Twelve coils in a motor winding have to be joined at one common point. Their wire tails, 1.18 mm thick, stand parallel to the shaft at 57.5 mm radius, one every 30°, and will be soldered to this part. The coils' other twelve tails pass at 70.1 mm radius and must not touch it.

The part lies between two flat insulating washers that reach from 59.7 to 68.3 mm radius. One coil carries up to 21 A in bursts. The phases follow each other round the circle, so the currents of any three neighbouring coils add up to zero. The winding is varnished afterwards and may reach 155 °C. Quantity: 5,000 a year.

Since three neighbours cancel, no stretch of the ring has to carry much more than one coil's current. A band 7 mm wide and 1 mm thick gives 21 / 7 = 3 A/mm² in bursts, so 1 mm copper strip is enough.

The band runs from 60.5 to 67.5 mm radius. Both washers overlap it by 0.8 mm on each edge, and it stays 2 mm clear of the other tails. Twelve tabs, 4.5 mm wide, reach inward to the wires, each with a 1.4 mm hole that leaves 0.11 mm round the wire for solder. The holes lie inward of the washers' inner edge, so the iron can reach them. Their roots are rounded by 0.4 mm.

It is flat, so a compound die blanks and pierces it in one stroke. It is then tinned for soldering.

The model, in build123d:

```python
"""Star ring."""

from build123d import *

TEETH = 12
STAR_TAIL_U = 57.5
BUS_IN_R = 60.5
BUS_OUT_R = 67.5
BUS_T = 1
TAB_W, TAB_HOLE_D, LEAD_TAB_W, LEAD_TAB_U, LEAD_HOLE_U, LEAD_HOLE_D = 4.5, 1.4, 7, 75.5, 72.6, 2.8
HALF_SLOT = 180 / TEETH
tail_u = STAR_TAIL_U
count = TEETH
lead_tab = False

with BuildPart() as ring:
    with BuildSketch() as sketch:
        Circle(BUS_OUT_R)
        Circle(BUS_IN_R, mode=Mode.SUBTRACT)
        middle = (BUS_IN_R + BUS_OUT_R) / 2
        with PolarLocations((tail_u + middle) / 2, count):
            SlotCenterToCenter(abs(tail_u - middle), TAB_W)
        if lead_tab:
            with PolarLocations((middle + LEAD_TAB_U) / 2, 1, HALF_SLOT):
                RectangleRounded(LEAD_TAB_U - middle, LEAD_TAB_W, 1.5)
            with PolarLocations(LEAD_HOLE_U, 1, HALF_SLOT):
                Circle(LEAD_HOLE_D / 2, mode=Mode.SUBTRACT)
        on_rim = lambda v: min(abs(Vector(v).length - r) for r in (BUS_IN_R, BUS_OUT_R)) < 0.001
        fillet([v for v in sketch.vertices() if on_rim(v) and abs(v.Y) > 0.1], 0.4)
        with PolarLocations(tail_u, count):
            Circle(TAB_HOLE_D / 2, mode=Mode.SUBTRACT)
    extrude(amount=BUS_T)

result = ring.part
```
